This is the fixed body of a hinged vacuum door. It bolts to a chamber port and carries the door's seat. Datum: centre of the port face; depths run backwards.

- Port, DN40 CF: Ø69.9 × 12.7; six Ø6.8 holes on Ø58.7, first at 30°; gasket recess Ø48.3; knife edge Ø41.9, 0.65 deep, 20° flanks. Helium must reach the gasket from outside.
- Bolt washers on the back: Ø12.7.
- Door: Ø44 disc, its face 7.2 deep when shut, swinging on an axis 41.8 from centre at 180°, 12.7 deep. O-ring 36.17 × 2.62; metal stop land Ø41.6 to 43.4.
- Hinge block: 304 stainless, 15 wide, on the rim at 180°.
- Closing screw: 1/4-20 UNC, at radius 29.35, 0°, from the back, 8 deep, pulling 360 N. Its Ø2.35 tip may arrive 2 mm off.
- Clear passage: at least Ø30.
- 10⁻⁸ mbar inside; 150 °C.
- 500 a year.

Bare 304 suits the vacuum and the bake, and it welds to the hinge block. The part is turned from bar, then milled. Recess and both knife flanks are cut in one chucking so that they run true.

The seat is the floor of a Ø45.5 counterbore. The door's far corner sweeps a circle that needs Ø44.5 there, and the washers reach in to Ø46.0. With a 0.25 edge break, 45.5 uses all the room. The Ø35 bore with its 0.5 chamfer starts the flat seat at Ø36, just inside the O-ring.

The latch hole is tapped right through and countersunk to Ø8. This catches a tip up to 4 − 1.2 = 2.8 mm off centre.

Two leak-test grooves, 1.5 wide, run from the recess to the rim at 60° and 240°, between bolt holes. They deepen outwards at 12°, to 3.6 mm at the rim.

CAD program (build123d, mm):

```python
"""Flange."""

from math import radians, tan
from build123d import *

FLANGE_D, FLANGE_T, RIM_CHAMFER = 69.9, 12.7, 0.7
BOLTS, BOLT_CIRCLE, BOLT_HOLE, BOLT_START = 6, 58.7, 6.8, 30
RECESS_D, KNIFE_D, KNIFE_DEPTH, FLOOR_DEPTH = 48.3, 41.9, 0.65, 1.2
KNIFE_ANGLE = 20  # outer flank to the face, inner flank to the axis
ROOT_R = 0.2  # where the flank meets the recess wall
KNIFE_FOOT_D = KNIFE_D - 2 * (FLOOR_DEPTH - KNIFE_DEPTH) * tan(radians(KNIFE_ANGLE))
RECESS_DEPTH = KNIFE_DEPTH + (RECESS_D - KNIFE_D) / 2 * tan(radians(KNIFE_ANGLE))
LEAKS, LEAK_START, LEAK_W, LEAK_DEPTH, LEAK_SLOPE = 2, 60, 1.5, 1.3, 12
BORE_D, EDGE_BREAK, RECESS_BREAK, SEAT_CHAMFER = 35, 0.25, 0.1, 0.5
SEAT_D, SEAT_DEPTH = 45.5, 7.2
THREAD_D = 6.35
LATCH_X, LATCH_SINK = BOLT_CIRCLE / 2, 8  # the countersink leads the screw in
DOWN = (Align.CENTER, Align.CENTER, Align.MAX)


def leak_floor(r):
    """Height of a leak-test groove's floor, which falls toward the rim."""
    return -LEAK_DEPTH - (r - RECESS_D / 2) * tan(radians(LEAK_SLOPE))


inner, outer = RECESS_D / 2 - LEAK_W / 2, FLANGE_D / 2
with BuildPart() as leak_groove:
    with BuildSketch(Plane.XZ):
        Polygon((inner, 0), (inner, leak_floor(inner)), (outer, leak_floor(outer)), (outer, 0), align=None)
    extrude(amount=LEAK_W / 2, both=True)
with BuildPart() as flange:
    Cylinder(FLANGE_D / 2, FLANGE_T, align=DOWN)
    chamfer(flange.edges().filter_by(GeomType.CIRCLE), RIM_CHAMFER)
    with BuildSketch(Plane.XZ) as inside:  # gasket recess, knife edge, bore and door seat
        Polygon((0, 0), (0, -FLANGE_T), (SEAT_D / 2, -FLANGE_T), (SEAT_D / 2, -SEAT_DEPTH), (BORE_D / 2, -SEAT_DEPTH),
                (BORE_D / 2, -FLOOR_DEPTH), (KNIFE_FOOT_D / 2, -FLOOR_DEPTH), (KNIFE_D / 2, -KNIFE_DEPTH),
                (RECESS_D / 2, -RECESS_DEPTH), (RECESS_D / 2, 0), align=None)
        fillet(inside.vertices().sort_by_distance((RECESS_D / 2, -RECESS_DEPTH))[0], ROOT_R)
    revolve(axis=Axis.Z, mode=Mode.SUBTRACT)
    for d, depth, size in [(RECESS_D, 0, RECESS_BREAK), (BORE_D, FLOOR_DEPTH, EDGE_BREAK),
                           (BORE_D, SEAT_DEPTH, SEAT_CHAMFER), (SEAT_D, FLANGE_T, EDGE_BREAK)]:
        chamfer(flange.edges().sort_by_distance((0, d / 2, -depth))[0], size)
    with PolarLocations(BOLT_CIRCLE / 2, BOLTS, BOLT_START):
        Hole(BOLT_HOLE / 2)
    with Locations(Location((LATCH_X, 0, -FLANGE_T), (180, 0, 0))):
        CounterSinkHole(THREAD_D / 2, LATCH_SINK / 2, counter_sink_angle=90)
    with PolarLocations(0, LEAKS, LEAK_START):
        add(leak_groove.part, mode=Mode.SUBTRACT)

result = flange.part
```
